This is the top half of the cage of a 28 g indoor quadcopter that bumps into walls and falls 1.5 m. Datum: centre of the joint plane, y towards the tail, mm.
- Lower half: 77 x 69, corners 7.5, wall 1.2; half-windows 9.2 wide, 3.5 deep at x ±12.5, ±27.5 and y ±7.5, ±22.5.
- Its locating holes: 1.5 across at (±36.7, 0) and (±6.2, ±32.7); at (±35, ±31) with flats on 1.15.
- Its 1.4 thread-forming screws reach 3.5 up at (±15.6, 0), (0, -26.9), (0, 30.3).
- Rotors at (±21.8, ±17.5): radius 14.4, hubs 2.3 up. Air must pass.
- A central spine, 10.2 wide and 34.8 at y 0, covers a board flush with the joint; leads loop 3.8 up.
- The board's four lights shine out through the spine's sides at y ±15; the lower half has half-openings there, 3.4 wide, 2.8 deep.
- A 7 mm square camera, bezel 5.6, looks forward on the joint plane.
- Height limit 9.
- 200,000 a year.

The piece must be light, open to air and tough, so I mould it in ABS with 1.2 mm walls. The windows and the lens hole are open at the joint, so the tool needs no slides; window sides lean 3° to let steel shut on steel.

The top is 5.5 mm above the joint and its underside 4.3 mm. That leaves 2.0 mm over the hubs and 0.5 mm over the looped leads. Over each rotor a ring, 14.2 mm inside, hangs on eight spokes; all are 1.0 mm wide and 1.2 mm deep, so most of the disc stays open.

Ten pegs, 1.2 mm at the root and 2 mm long, enter the locating holes. Only the corner ones grip, by 0.05 mm on the diameter; the rest have play, so small errors in moulding don't fight each other. The screws cut into 1.1 mm pilot holes. Short ribs and rails stop 0.25 mm above board and camera, so neither can lift further.

CAD program (CadQuery, mm):

```python
"""Upper cage, placed as in the standing craft: z = 0 is the ground, so the brief's joint plane is at z = SEAM = 20.5."""

from math import cos, radians, sin, tan
import cadquery as cq

WIDTH, LENGTH, CORNER_R = 77, 69, 7.5
SEAM = 20.5
TOP = 26
WALL, EDGE_R = 1.2, 0.4
DRAFT = 0.75
SHUT_OFF = 3
CEILING = TOP - WALL
WINDOW_W, WINDOW_H, WINDOW_R = 9.2, 7, 1.3
END_WINDOWS, SIDE_WINDOWS = (12.5, 27.5), (7.5, 22.5)
QUADRANTS = ((1, -1), (-1, -1), (-1, 1), (1, 1))  # front left, front right, rear right, rear left
ROTOR_X, ROTOR_Y = 21.8, 17.5
RING_D, RIB_W, RIB_R, RIM_W, CROSS_BAR_W = 16.2, 1.0, 0.3, 1.4, 1.3
SPOKE_PHASE = 85  # the spokes leave the ring 45 degrees apart, clockwise from here
SPOKES = (  # outer end and bow
    ((22.5, 33.6), -0.15), ((35.2, 31.1), -0.3), ((37.6, 16.6), -0.1), ((37.6, 1.7), -0.6),
    ((20.7, 0), -0.15), ((9.2, 6.3), -0.1), ((4.6, 18.0), -0.15), ((5.6, 33.3), -0.6))
SPINE_W = 10.2
SPINE_FLARE = ((SPINE_W / 2, 11.3), (9.9, 6.6), (11.2, 3.7), (13.2, 1.8))
SPINE_BLEND, EAR_X, EAR_D = 2.5, 15.6, 3.6
LIGHT_Y, LIGHT_W, LIGHT_H = 15, 3.4, 5.6
CORNER_POST, SIDE_POST, END_POST = (35, 31), (36.7, 0), (6.2, 32.7)
UPPER_POST_D = 2.3
PEG_D = 1.2
PEG_L = 2
PEG_DRAFT = 1.5
PILOT_D = 1.1
BOSS_D = 3.5
NOSE_BOSS_Y, TAIL_BOSS_Y = -26.9, 30.3
CAGE_SCREWS = ((EAR_X, 0), (-EAR_X, 0), (0, NOSE_BOSS_Y), (0, TAIL_BOSS_Y))
BOARD_FRONT = -24.8
TAIL_RIBS_Y, TAIL_RIB_X, TAIL_RIB_W = (19.6, 23.3), 3, 0.8
PLAY = 0.25
BEZEL_D = 5.6
LENS_PLAY = 0.2
CAMERA_W, CAMERA_L = 7, 4.1
CAMERA_Y = -LENGTH / 2 + WALL + LENS_PLAY


def slope(height, angle=DRAFT):
    return height * tan(radians(angle))


def level(z, way=1):
    """A horizontal plane that faces up (1) or down (-1)."""
    return cq.Plane((0, 0, z), (way, 0, 0), (0, 0, way))


def fourfold(*points):
    """The points with their mirror images about both centre lines."""
    return sorted({(sx * x, sy * y) for x, y in points for sx, sy in QUADRANTS})


def drafted(outline, start, end):
    """The outline drawn from one height to another, narrowing by the draft."""
    narrow = outline.offset2D(-slope(abs(end - start)))[0]
    sections = [outline.translate(cq.Vector(0, 0, start)), narrow.translate(cq.Vector(0, 0, end))]
    return cq.Workplane(obj=cq.Solid.makeLoft(sections, True))


def posts(points, z, diameter, height, angle=DRAFT):
    """Round posts that hang from z, narrowing by the draft."""
    cone = cq.Solid.makeCone(
        diameter / 2, diameter / 2 - slope(height, angle), height, cq.Vector(0, 0, 0), cq.Vector(0, 0, -1))
    return cq.Workplane(level(z)).pushPoints(points).eachpoint(lambda loc: cone.moved(loc), True)


POSTS = fourfold(CORNER_POST, SIDE_POST, END_POST)


def cage_plan(inset=0):
    return cq.Sketch().rect(WIDTH - 2 * inset, LENGTH - 2 * inset).vertices().fillet(CORNER_R - inset)


def spine_plan(inset=0):
    """The outline of the spine from wall to wall, with its scalloped middle and two ears."""
    quarter = [(SPINE_W / 2, LENGTH / 2 + 2), *SPINE_FLARE, (EAR_X, EAR_D / 2)]
    side = quarter + [(x, -y) for x, y in reversed(quarter)]
    points = list(reversed(side + [(-x, -y) for x, y in side]))
    plan = cq.Face.makeFromWires(cq.Wire.makePolygon(points, close=True))
    plan = plan.fillet2D(
        SPINE_BLEND, [v for v in plan.Vertices() if abs(v.Y) < LENGTH / 4 and abs(v.X) < EAR_X - 1])
    ears = cq.Workplane().pushPoints([(EAR_X, 0), (-EAR_X, 0)]).circle(EAR_D / 2).vals()
    plan = plan.fuse(*[cq.Face.makeFromWires(ear) for ear in ears]).clean().Faces()[0]
    if inset:
        plan = cq.Face.makeFromWires(plan.outerWire().offset2D(-inset)[0])
    frame = cq.Workplane().rect(
        2 * SPINE_FLARE[-1][0] if inset else WIDTH, LENGTH - (2 * WALL if inset else WALL)).val()
    return plan.intersect(cq.Face.makeFromWires(frame)).Faces()[0].outerWire()


def notch(width, height, radius):
    """Half a window, open to the seam; its sides lean so that steel shuts on steel."""
    lean = slope(height, SHUT_OFF)
    points = [(-width / 2, 0), (width / 2, 0), (width / 2 - lean, height), (lean - width / 2, height)]
    return cq.Sketch().face(cq.Wire.makePolygon(points, close=True)).vertices(">Y").fillet(radius)


def window_tools(reach=1):
    """The wall's sixteen windows and the lens hole."""
    places = [((s * x, n * (LENGTH / 2 - 2 * WALL)), (0, n, 0)) for x in END_WINDOWS for s, n in QUADRANTS]
    places += [((n * (WIDTH / 2 - 2 * WALL), s * y), (n, 0, 0)) for y in SIDE_WINDOWS for s, n in QUADRANTS]
    tools = (
        cq.Workplane("XZ", origin=(0, 2 * WALL - LENGTH / 2, SEAM))
        .circle(BEZEL_D / 2 + LENS_PLAY)
        .extrude(2 * WALL + reach)
    )
    for (x, y), out in places:
        face = cq.Plane((x, y, SEAM), cq.Vector(0, 0, 1).cross(cq.Vector(*out)), out)
        window = cq.Workplane(face).placeSketch(notch(WINDOW_W, WINDOW_H / 2, WINDOW_R))
        tools = tools.union(window.extrude(2 * WALL + reach))
    return tools


def cage_half():
    """Wall, spine, posts and bosses, from the seam up to the flat outside face."""
    height = TOP - SEAM
    depth = height - WALL
    seam, inside = level(SEAM), level(CEILING, -1)
    half = (
        cq.Workplane(seam)
        .placeSketch(cage_plan())
        .extrude(height, taper=DRAFT)
        .faces(">Z")
        .edges()
        .fillet(EDGE_R)
        .cut(cq.Workplane(seam).placeSketch(cage_plan(WALL)).extrude(depth, taper=DRAFT))
        .union(drafted(spine_plan(), CEILING, SEAM))
        .union(posts(POSTS, CEILING, UPPER_POST_D, depth))
        .cut(drafted(spine_plan(WALL), SEAM, CEILING))
    )

    # screw bosses in nose and tail
    half = half.union(posts([(0, NOSE_BOSS_Y), (0, TAIL_BOSS_Y)], CEILING, BOSS_D, depth))

    # ribs at the board's nose, socket and switch: the upper ones stop it
    nose_rib_l = BOARD_FRONT + 0.8 - NOSE_BOSS_Y
    half = half.union(
        cq.Workplane(inside)
        .moveTo(0, NOSE_BOSS_Y + nose_rib_l / 2)
        .rect(1, nose_rib_l)
        .extrude(depth - PLAY, taper=DRAFT)
    )
    half = half.union(
        cq.Workplane(inside)
        .pushPoints([(side * (TAIL_RIB_X + WALL / 2), y) for side in (1, -1) for y in TAIL_RIBS_Y])
        .rect(WALL, TAIL_RIB_W)
        .extrude(depth - PLAY, taper=DRAFT)
    )

    # rails: the camera is taped on the lower ones, and the upper ones stop it
    half = half.union(
        cq.Workplane(inside)
        .center(0, CAMERA_Y + CAMERA_L / 2 - WALL / 2)
        .rarray(CAMERA_W - 2.5, 1, 2, 1)
        .rect(1, CAMERA_L - 0.5)
        .extrude(depth - CAMERA_W / 2 - PLAY)
    )

    half = half.cut(window_tools())
    for y in (LIGHT_Y, -LIGHT_Y):
        half = half.cut(
            cq.Workplane("YZ", origin=(0, y, SEAM))
            .placeSketch(notch(LIGHT_W, LIGHT_H / 2, EDGE_R))
            .extrude(SPINE_W / 2 + 1, both=True)
        )
    return half


def spoke(start, end, bow):
    """A bowed rib of the grille, as thick as the ceiling."""
    chord = end - start
    across = cq.Vector(-chord.y, chord.x, 0).normalized()
    middle = (start + end) * 0.5 + across * bow
    centre = middle - across * ((chord.Length ** 2 / 4 + bow ** 2) / (2 * bow))
    a, b = (
        [p + (p - centre).normalized() * shift for p in (start, middle, end)]
        for shift in (-RIB_W / 2, RIB_W / 2)
    )
    return (
        cq.Workplane(level(CEILING))
        .moveTo(a[0].x, a[0].y)
        .threePointArc((a[1].x, a[1].y), (a[2].x, a[2].y))
        .lineTo(b[2].x, b[2].y)
        .threePointArc((b[1].x, b[1].y), (b[0].x, b[0].y))
        .close()
        .extrude(WALL)
    )


def grille_openings():
    """The nine openings over each rotor, between ring, spokes, rim, cross bar and spine."""
    ring_r = (RING_D - RIB_W) / 2
    ceiling = level(CEILING)
    spine = spine_plan().offset2D(0.1)[0].translate(cq.Vector(0, 0, CEILING))
    quarter = (
        cq.Workplane(ceiling)
        .placeSketch(cage_plan(RIM_W))
        .extrude(WALL)
        .intersect(
            cq.Workplane(ceiling)
            .moveTo(0, CROSS_BAR_W / 2)
            .rect(WIDTH, LENGTH, centered=False)
            .extrude(WALL)
        )
        .cut(cq.Workplane(obj=spine).toPending().extrude(WALL))
        .cut(
            cq.Workplane(ceiling)
            .pushPoints([CORNER_POST, SIDE_POST, END_POST])
            .circle(UPPER_POST_D / 2 + 0.1)
            .extrude(WALL)
        )
    )
    for k, (end, bow) in enumerate(SPOKES):
        angle = radians(SPOKE_PHASE - 45 * k)
        start = cq.Vector(ROTOR_X + ring_r * cos(angle), ROTOR_Y + ring_r * sin(angle), 0)
        quarter = quarter.cut(spoke(start, cq.Vector(*end, 0), bow))
    quarter = quarter.cut(
        cq.Workplane(ceiling).moveTo(ROTOR_X, ROTOR_Y).circle(RING_D / 2).extrude(WALL))

    outlines = [
        rounded
        for face in quarter.faces("<Z").vals() if face.Area() > 5
        for shrunk in face.outerWire().offset2D(-RIB_R)
        for rounded in shrunk.offset2D(RIB_R)
    ]
    return (
        cq.Workplane(ceiling)
        .newObject(outlines)
        .toPending()
        .moveTo(ROTOR_X, ROTOR_Y)
        .circle(RING_D / 2 - RIB_W)
        .extrude(WALL)
        .mirror("YZ", union=True)
        .mirror("XZ", union=True)
    )


def make_upper_cage():
    cage = cage_half().cut(grille_openings())
    top = cage.faces(">Z").val()
    cage = cage.newObject([edge for wire in top.innerWires() for edge in wire.Edges()]).fillet(RIB_R)
    return (
        cage.union(posts(POSTS, SEAM, PEG_D, PEG_L, PEG_DRAFT))
        .faces("<Z")
        .edges()
        .chamfer(0.3)
        .cut(
            cq.Workplane(level(SEAM))
            .pushPoints(CAGE_SCREWS)
            .circle(PILOT_D / 2)
            .extrude(CEILING - SEAM)
        )
    )


result = make_upper_cage()
```
